Warm air leaves the drive space of a wafer polisher through a 57 mm hole in its right wall, and the laboratory pushes a 63 mm exhaust hose over a stub there. The stub is held in a polypropylene flange, 12 mm thick with a bore of 63.2 mm, which lies on the wall's outer face round the same axis. The hose needs at least 60 mm of plain length beyond the flange, nothing may stand more than 95 mm out of the wall, and the only load is the hose's own weight. Thirty a year are needed.

A piece of standard 63 mm polypropylene pipe does this with one saw cut at each end and, if it is oversize, a light cut on the lathe where it enters the flange. Polypropylene is chosen because it can be welded to the flange, which makes the joint airtight without a seal.

The 3 mm wall gives a bore of 57 mm, the same as the hole in the wall, so the air meets no step. At 63.0 mm the pipe has 0.1 mm of play all round in the flange, and its inner end comes flush with the flange's back. Such pipe is sold up to about 0.6 mm oversize, and above 63.2 mm it does not enter, so the first 12 mm of a thick one are turned down to 63.0 mm before it is welded. At 80 mm long it leaves 80 − 12 = 68 mm for the hose, and it stays 15 mm inside the limit. The outside is left plain, since the hose slides over it.

The model, in OpenSCAD:

```openscad
// Exhaust stub.

$fn = 192;

DUCT_WALL = 3;
STUB_D = 63;
STUB_L = 80;
eps = 0.01;

module sleeve(outside, bore, length) {
    difference() {
        cylinder(d = outside, h = length);
        translate([0, 0, -eps])
            cylinder(d = bore, h = length + 2 * eps);
    }
}

// y = 0 is the wall's outer face; the stub runs outward from it, along -y
rotate([90, 0, 0])
    sleeve(STUB_D, STUB_D - 2 * DUCT_WALL, STUB_L);
```
